On a robot's wrist, a reducer's output must carry a cast aluminium fork. The flange between them also holds the front bearing and oil seal of a hollow shaft. Measure from the reducer's output face, forward.

- Reducer: twenty M8 threads on a 176 circle, a 76 bore in the middle, an O-ring round it.
- Fork: foot 158 across, with a recess 80 across and 11 deep, and an O-ring in the foot's face round the recess. Six M12 screws come from the fork's side, at (±62, 0) and (±60, ±28). Two 10 mm dowels are at (0, ±62).
- Bearing 50 × 65 × 7, its rear side at 28, kept by a ring with four M3 screws on a 72 circle. Seal 50 × 58 × 4 behind it.
- A sprung gauge pin points at the axis, 15 forward. It rests at 100.5 radius and strokes 6; at zero it stands 6° counter-clockwise from the dowels' line, as seen from the fork.
- Peak torque 3.1 kN m, bending 1.6 kN m, warm gear oil inside.
- 100 a year.

A short, stiff disc has to pass 3.1 kN m and keep a thin bearing true. I turn it from C45. In warm oil an aluminium seat would grow away from the steel bearing, and a steel one doesn't.

The disc is 196 across and 30 thick. Twenty M8 screws at about 29 kN, with friction of 0.1, hold 20 · 29 · 0.1 · 0.088 = 5.1 kN m on the reducer. Their heads stay outside the fork's foot. The six M12 threads run right through. At 60 kN each they grip about 2.3 kN m, so two reamed dowel holes, 11 deep, take the rest of the peak.

A spigot of 75.94 centres the neck in the reducer, and one of 79.94 centres the fork. The front spigot ends at 35.05, which gives the bearing 0.05 of end play under its ring. The seal's 58 bore lies behind the 65 seat, so both are turned from one side. A notch 0.5 deep takes the gauge pin.

The model, in build123d:

```python
"""Wrist neck."""

import math
from collections import namedtuple
from build123d import *

NX = (-1, 0, 0)
PZ = (0, 0, 1)
PITCH = {3: 0.5, 4: 0.7, 5: 0.8, 6: 1, 8: 1.25, 10: 1.5, 12: 1.75, 16: 2, 20: 2.5, 24: 3}
CLEAR = {3: 3.4, 4: 4.5, 5: 5.5, 6: 6.6, 8: 9, 10: 11, 12: 13.5, 16: 17.5, 20: 22, 24: 26}
SLIP = 0.06  # comes off a pilot that slides into its bore
GRIP = 0.02  # comes off a hole that holds a dowel or a key
SNUG = 0.005  # comes off a bearing's seat, K6; a C3 bearing keeps about 0.007 of its play
Holes = namedtuple("Holes", "at out d depth kind pitch", defaults=(0,))  # mouths, and the way they look
Seat = namedtuple("Seat", "at out d height lead", defaults=(0,))  # round floors, clear for height above; lead: chamfer at the mouth


def turned(r, angle, centre=(0, 0)):
    return centre[0] + r * math.cos(math.radians(angle)), centre[1] + r * math.sin(math.radians(angle))


def circle_of(count, d, first=0, centre=(0, 0)):
    return tuple(turned(d / 2, first + k * 360 / count, centre) for k in range(count))


def three_groups(d, angles, first):
    return tuple(turned(d / 2, first + group + a) for group in (0, 120, 240) for a in angles)


def grid(xs, ys):
    return tuple((x, y) for x in xs for y in ys)


def at_x(x, *points):
    return [(x, y, z) for y, z in points or [(0, 0)]]


def at_z(z, *points):
    return [(x, y, z) for x, y in points or [(0, 0)]]


def plain(at, out, d, depth):
    return Holes(at, out, d, depth, "through")


def tapped(at, out, m, depth, kind="blind tap", pitch=0):
    return Holes(at, out, m, depth, kind, pitch or PITCH[m])


def notch(at, out):
    return Holes(at, out, 6, 0.5, "blind")  # the drill's cone takes a gauge's pin


def on_round(d, angle, *zs):
    return [(*turned(d / 2, angle), z) for z in zs], (*turned(1, angle), 0)


FOREARM_LENGTH = 1100
POSE = {"A1": 0, "A2": -37, "A3": 123, "A4": 6, "A5": -85, "A6": 0}
Reducer = namedtuple("Reducer", "od body hub length front flange pcd count m out out_m input feed ratio rated peak kg")
ELBOW_GEAR = Reducer(325, 275, 245, 130, 60, 30, 301, 16, 12, three_groups(208, (-25.5, -8.5, 8.5, 25.5), 15), 16, 32, 335, 201, 4900, 12250, 55)
ROLL_GEAR = Reducer(230, 180, 150, 95, 20, 40, 212, 20, 8, circle_of(20, 176, 9), 8, 72, 100, 125, 1225, 3060, 17)
ROLL_BORE = 76
Bearing = namedtuple("Bearing", "bore od width")
BEARINGS = {"6004": Bearing(20, 42, 12), "6804": Bearing(20, 32, 7), "61808": Bearing(40, 52, 7), "61810": Bearing(50, 65, 7), "61812": Bearing(60, 78, 10), "61820": Bearing(100, 125, 13)}
SEALS = {"Shaft seal": Bearing(ELBOW_GEAR.input, 47, 7), "Outer seal": Bearing(68, 80, 8), "Middle seal": Bearing(45, 55, 7), "Inner seal": Bearing(20, 28, 6), "Neck seal": Bearing(50, 58, 4),
         "Cartridge seal": Bearing(20, 35, 7), "Eye seal": Bearing(40, 50, 4)}
FORE_END = 560
ADAPTER_L, WRIST_HOUSING_L, NECK_L, NECK_D = 50, 65, 30, 196
ROLL_X = FORE_END + ADAPTER_L + WRIST_HOUSING_L + ROLL_GEAR.flange + ROLL_GEAR.front
A4_NOTCH = notch(*on_round(NECK_D, 270 + POSE["A4"], NECK_L / 2))
RING_PLAY = 0.05
NECK_END = NECK_L + 5 + RING_PLAY
RETAINER_SCREWS = circle_of(4, 72, 45)
RETAINER_TAPS = tapped(at_z(NECK_END, *RETAINER_SCREWS), PZ, 3, 9)
FORK_REAR = ROLL_X + NECK_L - FOREARM_LENGTH
FORK_SCREWS = (*grid((-62, 62), [0]), *grid((-60, 60), (-28, 28)))
FORK_DOWELS = circle_of(2, 124, 90)  # clock the fork to A4's notch on the neck, and share A4's peak torque with the screws' grip
FORK_PILOT = Seat(at_x(FORK_REAR + 11), NX, 80, 11, 0.5)
NECK_HOLES = plain(at_z(NECK_L, *ROLL_GEAR.out), PZ, CLEAR[8], NECK_L)
NECK_TAPS = tapped(at_z(NECK_L, *FORK_SCREWS), PZ, 12, NECK_L, "tap")
NECK_PINS = Holes(at_z(NECK_L, *FORK_DOWELS), PZ, 10 - GRIP, 11, "blind ream")


def figure(corners, plane=Plane.XY):
    """A sketch through corners (x, y) or (x, y, radius)."""
    points = [c[:2] for c in corners]
    if sum(a[0] * b[1] - a[1] * b[0] for a, b in zip(points, points[1:] + points[:1])) < 0:
        points.reverse()
    with BuildSketch() as sketch:
        Polygon(*points, align=None)
        for corner in corners:
            if len(corner) > 2:
                fillet(sketch.vertices().sort_by_distance((*corner[:2], 0))[0], corner[2])
    return plane * sketch.sketch


def spun(corners, at=(0, 0, 0), way=PZ):
    """A round body from its half section (r, z) or (r, z, radius)."""
    return Plane(at, z_dir=way) * Solid.revolve(figure(corners, Plane.XZ).face(), 360, Axis.Z)


def stepped(*corners):
    """A half section (r, z) from corners (diameter, z) or (diameter, z, chamfer)."""
    points, out = [Vector(c[0] / 2, c[1]) for c in corners], []
    for k, (corner, p) in enumerate(zip(corners, points)):
        out += [p + (q - p).normalized() * corner[2] for q in (points[k - 1], points[(k + 1) % len(points)])] if len(corner) > 2 else [p]
    return [(p.X, p.Y) for p in out]


def drill_size(holes):
    """Diameter and full depth of the drill that starts these holes."""
    if holes.pitch:
        return round(holes.d - holes.pitch + 0.01, 1), holes.depth + 3 * holes.pitch * (holes.kind == "blind tap")
    if "ream" in holes.kind:
        return round(holes.d - 0.17, 1), holes.depth + 0.5 * (holes.kind == "blind ream")
    return holes.d, holes.depth


def drilled(*patterns):
    """The rooms of holes; blind ones end in the drill's point."""
    rooms = []
    for holes in patterns:
        (core, deep), r = drill_size(holes), holes.d / 2
        mouth = [(0, 1), (2 * r, 1), (2 * r, 0), (r, -r)] if holes.kind == "countersink" else [(0, 1), (r, 1)]
        if "blind" in holes.kind:
            foot = ([(r, -holes.depth), (core / 2, -holes.depth), (core / 2, -deep)] if holes.pitch else [(r, -deep)]) + [(0, -deep - 0.3 * core)]
        else:
            foot = [(r, -deep - 1), (0, -deep - 1)]
        rooms += [spun(mouth + foot, at, holes.out) for at in holes.at]
    return rooms


NECK = stepped((SEALS["Neck seal"].od, -6), (ROLL_BORE - SLIP, -6, 1), (ROLL_BORE - SLIP, 0), (NECK_D, 0, 1), (NECK_D, NECK_L, 1.5), (FORK_PILOT.d - SLIP, NECK_L), (FORK_PILOT.d - SLIP, NECK_END, 1),
               (BEARINGS["61810"].od - SNUG, NECK_END, 0.5), (BEARINGS["61810"].od - SNUG, NECK_L - 2), (SEALS["Neck seal"].od, NECK_L - 2, 0.5))

with BuildPart() as neck:
    revolve(figure(NECK, Plane.XZ), Axis.Z)
    add(drilled(NECK_HOLES, NECK_TAPS, NECK_PINS, RETAINER_TAPS, A4_NOTCH), mode=Mode.SUBTRACT)

result = neck.part
```
